The forearm of a door closer is made in two lengths that screw together, so that the fitter can set its reach. This is the length nearer the elbow. Lengths count from the axis of its cross rivet.

- At the elbow it goes between the two legs of a link, 4 mm apart, on a 4 mm rivet, and must be able to tilt. The legs are 11.6 mm high and reach 6.5 mm from the rivet towards the rod. A bush stands 13 mm behind the rivet.
- The main arm passes 10.8 mm below the forearm's centre line.
- The other length is a rod threaded M8 x 1. Its end normally lies at 125.5 mm and its thread reaches on to 186.5 mm. It must be able to move at least 10 mm either way.
- A lock nut, 13 mm across flats, tightens against this part's end.
- Load: 610 N pushing, 120 N pulling.
- 200,000 a year.

A tube gives the flat, the thread and a light bar from one piece of stock. Mild steel S235, 11 mm with a 2 mm wall, pressed shut at one end is exactly 4 mm thick and fits between the legs. It spreads to 16.1 mm, or 8 mm below the centre line, so it clears the main arm. The flat ends 7 mm past the rivet, and its corners swing clear of the bush.

The 7 mm bore is already the core size for M8 x 1, so it is tapped without boring, 38 mm deep. The tube ends at 145 mm, which puts 19.5 mm of rod in the thread. Screwed 11 mm out, 8.5 mm still holds; inwards there is room for 17.

The last 16 mm are turned to a 10 mm neck. That leaves a 1 mm wall round the thread, the weakest place, though 610 N is only 22 MPa there.

The model, in FreeCAD:

```python
"""Forearm tube. Along z from its rivet hole."""

from math import pi
import FreeCAD as App
import Part
from FreeCAD import Vector

RIVET_HOLE = 4.2
TUBE_D, TUBE_WALL, TUBE_L, TUBE_NECK, TUBE_NECK_L, TUBE_CONE, TUBE_END, TUBE_FLAT = 11, 2, 145, 10, 16, 8, 7, 15
ROD_M = 8
TUBE_TAPPED = 38


def turned(*outline):
    """A solid of revolution about z, from the (diameter, z) corners of its outline."""
    points = [Vector(d / 2, 0, z) for d, z in outline]
    profile = Part.Face(Part.makePolygon(points + points[:1]))
    return profile.revolve(Vector(0, 0, 0), Vector(0, 0, 1), 360)


def slot(length, width, z):
    """The wire of a round-ended slot along y, at height z."""
    r, y = width / 2, (length - width) / 2
    a, b, c, d = Vector(-r, -y, z), Vector(-r, y, z), Vector(r, y, z), Vector(r, -y, z)
    return Part.Wire([
        Part.LineSegment(a, b).toShape(),
        Part.Arc(b, Vector(0, y + r, z), c).toShape(),
        Part.LineSegment(c, d).toShape(),
        Part.Arc(d, Vector(0, -y - r, z), a).toShape(),
    ])


bore, flat = TUBE_D - 2 * TUBE_WALL, TUBE_FLAT - TUBE_END
wide, round_at = pi * (TUBE_D - TUBE_WALL) / 2 + TUBE_WALL, flat + 1.2 * TUBE_D  # a tube pressed shut spreads wider than its link


def transition(wall):
    """The loft from the flat end to the round tube, inset by wall."""
    return Part.makeLoft([
        slot(wide - 2 * wall, 2 * TUBE_WALL + 0.01 * wall - 2 * wall, flat),
        slot(TUBE_D + 0.01 - 2 * wall, TUBE_D - 2 * wall, round_at),
    ], True)


tube = turned((bore, round_at), (TUBE_D, round_at), (TUBE_D, TUBE_L - TUBE_NECK_L - TUBE_CONE), (TUBE_NECK, TUBE_L - TUBE_NECK_L), (TUBE_NECK, TUBE_L),
              (ROD_M, TUBE_L), (ROD_M, TUBE_L - TUBE_TAPPED), (bore, TUBE_L - TUBE_TAPPED))
pressed = Part.Face(slot(wide, 2 * TUBE_WALL, -TUBE_END)).extrude(Vector(0, 0, TUBE_FLAT))
rivet_hole = Part.makeCylinder(RIVET_HOLE / 2, 2 * TUBE_D, Vector(-TUBE_D, 0, 0), Vector(1, 0, 0))

result = (
    tube.fuse(pressed)
    .fuse(transition(0))
    .cut(transition(TUBE_WALL))
    .cut(rivet_hole)
)
Part.show(result)
```
